- Cross shaft of a camera head: tilts two camera pods together and carries their leads.
- Datum: the shaft's middle, positions along its axis in mm; the drive is on the − side.
- Two 6005 bearings (bore 25, inner ring 32 across), inner faces at ±73.
- Worm wheel: bore 25, from −58 to −33, keyed; it must be located axially. A 15 long sleeve fills the space to the bearing.
- Pod hubs: bore 25, from ±85 to ±120, keyed. Both pods must point the same way.
- All keys 6 × 6 × 16, 3.5 deep in the shaft.
- Four leads of 4 mm enter between the wheel and the + bearing; two leave at each end.
- Load: 20 N m peak at the wheel, half to each pod; each pod weighs about 35 N, centred at ±173.
- Swings through 120°. 60 a year.

Leads and torque share this shaft, so it is a tube with a 14 mm bore, which passes two 4 mm leads to each end. I turn it from 7075-T6 and drill it from both ends. Under the keys only 2 mm of wall is left, and that is where the strong alloy helps. The wheel's key presses with 20 N m/12.5 mm = 1,600 N on about 31 mm², or 51 MPa.

A 30 mm collar from −33 to +73 gives the wheel one shoulder and the + bearing the other. It stays below the bearing's 32 mm inner ring. The rest is 24.97 mm, for a sliding fit.

The leads enter through a 12 × 44 mm slot in the collar. It opens the tube, but the wall there is 8 mm thick: 10 N m gives only about 8 MPa of shear. A pod bends the shaft by 35 × 0.094 = 3.3 N m, about 2 MPa. On sharp edges the leads would chafe as the pods swing through their 120°, so the slot's edges are rounded to 1 mm, inside and out.

All three key seats and the slot lie on one side, so they are milled in one clamping and the pods line up.

The part in CadQuery (millimetres):

```python
"""Tilt shaft."""

import cadquery as cq

SLIP = 0.03
SHAFT_D = 25
KEYS = {"head": (6, 6, 16, 3.5)}  # DIN 6885 A: width, height, length, depth in the shaft
CABLE_BORE = 14
HEAD_W = 182
WHEEL_FACE = 14
BLOCK_HALF = 29
COVER_BOSS = 22
TILT_WORM_X = HEAD_W / 2 - COVER_BOSS - BLOCK_HALF
TILT_BEARING_X = HEAD_W / 2 - COVER_BOSS + 4
TILT_END, TILT_COLLAR_D, TILT_KEY_X, TILT_PORT_X = 120, 30, 109, 25

TILT_COLLAR = (WHEEL_FACE / 2 - TILT_WORM_X, TILT_BEARING_X)
TILT_KEYS = (-TILT_KEY_X, -TILT_WORM_X - 5, TILT_KEY_X)

r, collar, bore = (SHAFT_D - SLIP) / 2, TILT_COLLAR_D / 2, CABLE_BORE / 2
profile = [
    (bore + 1, -TILT_END),
    (r - 1, -TILT_END),
    (r, 2 - TILT_END),
    (r, TILT_COLLAR[0]),
    (collar, TILT_COLLAR[0]),
    (collar, TILT_COLLAR[1]),
    (r, TILT_COLLAR[1]),
    (r, TILT_END - 2),
    (r - 1, TILT_END),
    (bore + 1, TILT_END),
    (bore, TILT_END - 1),
    (bore, 1 - TILT_END),
]
shaft = (
    cq.Workplane("XZ")
    .polyline([(-x, z) for x, z in profile])  # the model's seam lies opposite the slot
    .close()
    .revolve(360, (0, 0, 0), (0, 1, 0))
)

width, height, length, depth = KEYS["head"]
for z in TILT_KEYS:
    seat = (
        cq.Workplane("YZ", origin=(SHAFT_D / 2 - depth, 0, z))
        .slot2D(length, width, 90)
        .extrude(height)
    )
    shaft = shaft.cut(seat)

# the cables' way in
port = (
    cq.Workplane("YZ", origin=(0, 0, TILT_PORT_X))
    .slot2D(44, 12, 90)
    .extrude(TILT_COLLAR_D)
)
shaft = shaft.cut(port)

mouth = cq.selectors.BoxSelector(
    (0.1, -collar, TILT_PORT_X - 23), (collar + 1, collar, TILT_PORT_X + 23)
)
shaft = shaft.edges("not |X").edges(mouth).fillet(1)  # inside and out, to spare the cables

result = shaft
```
